The switchgear and radio receiver of an outdoor robot chassis sit in a welded steel box with a removable lid. The box's walls are only 1.9 mm thick, too thin to seal on or to screw into. We need the part that goes on top of them.

From the box's middle: the walls' outsides are at 155 mm to each end, and at 46 mm to front and back. The part is welded to their upper edges all round. A flat lid with a 3 mm foam gasket, squeezed to 2 mm, comes down on it and is held by M4 screws. Fuses and circuit board are fitted and changed through the opening. Rain must not get in, at the screws either. Gearboxes and their brackets stand 182 mm to each side, and a pillar 65 mm in front. 200 a year.

Foam needs a flat land wider than a wall's edge, so I put a flat frame on the walls. It is 330 x 112 mm outside with an opening of 304 x 86 mm, so the land is 13 mm wide all round. It overhangs the walls by 10 mm outside and only 1.1 mm inside, which leaves nearly the whole box open for hands and parts.

Six M4 holes are tapped through the outer overhang, four at the corners and two at the middle of the long sides. Their centres are 4 mm outside the walls, so they come out in open air, and water that follows a screw drips outside the box. At the two middle ones that leaves only 2 mm between thread and wall for the weld: a 3 mm bead would run into them. So the bead is 2 mm all round, which is as much as a 1.9 mm wall needs, and all six holes are tapped after welding. If the bead strays into a middle hole, a 3.3 mm drill clears it ahead of the tap; the two cut off only the bead's toe and leave those 2 mm at the wall.

The plate is 4.76 mm S235. That gives M4 nearly seven threads and keeps the frame stiff between screws 159 mm apart.

It is laser-cut in one piece, so the sealing face has no joint. The edges are brushed to 0.3 mm for the hands that reach in.

The model, in OpenSCAD:

```openscad
// Box rim. Its tapped holes come out beyond the walls, so that none leads into the box.

$fn = 96;

PLATE = 4.76;
EDGE_BREAK = 0.3;  // brushed or filed on the pieces that are too long for the tumbler; the laser cuts them square (dressed = false)
BOX_W = 310;
BOX_L = 92;
RIM_OUT = 10;
RIM_IN = 3;
RIM_R = 6;
LID_EDGE = 6;
LID = [BOX_W + 2 * RIM_OUT, BOX_L + 2 * RIM_OUT];
TRAY_THREAD = 4;
SIDES = [-1, 1];  // front, back
LID_SCREWS = [for (i = [-1, 0, 1], k = SIDES) [i * (LID[0] / 2 - LID_EDGE), k * (LID[1] / 2 - LID_EDGE)]];
dressed = true;
thickness = PLATE;
hole = TRAY_THREAD;  // tapped after the rim is welded on: the 2 mm bead reaches to the middle threads
open_middle = true;
eps = 0.01;

// hull of the children, set at the corner centres of a rounded rectangle
module rounded(size, r) {
    hull()
        for (x = [-1, 1], y = [-1, 1])
            translate([x * (size[0] / 2 - r), y * (size[1] / 2 - r), 0])
                children();
}

module blank() {
    edge = dressed ? EDGE_BREAK : 0;
    rounded(LID, RIM_R) {
        cylinder(r = RIM_R - edge, h = thickness);
        translate([0, 0, edge])
            cylinder(r = RIM_R, h = thickness - 2 * edge);
    }
}

module opening() {
    size = [BOX_W - 2 * RIM_IN, BOX_L - 2 * RIM_IN];
    rounded(size, RIM_IN)
        translate([0, 0, -1])
            cylinder(r = RIM_IN, h = thickness + 2);
    if (dressed) {
        rounded(size, RIM_IN)
            translate([0, 0, -eps])
                cylinder(r1 = RIM_IN + EDGE_BREAK + eps, r2 = RIM_IN, h = EDGE_BREAK + eps);
        rounded(size, RIM_IN)
            translate([0, 0, thickness - EDGE_BREAK])
                cylinder(r1 = RIM_IN, r2 = RIM_IN + EDGE_BREAK + eps, h = EDGE_BREAK + eps);
    }
}

difference() {
    blank();
    if (open_middle)
        opening();
    for (p = LID_SCREWS)
        translate([p[0], p[1], -1])
            cylinder(d = hole, h = thickness + 2);
}
```
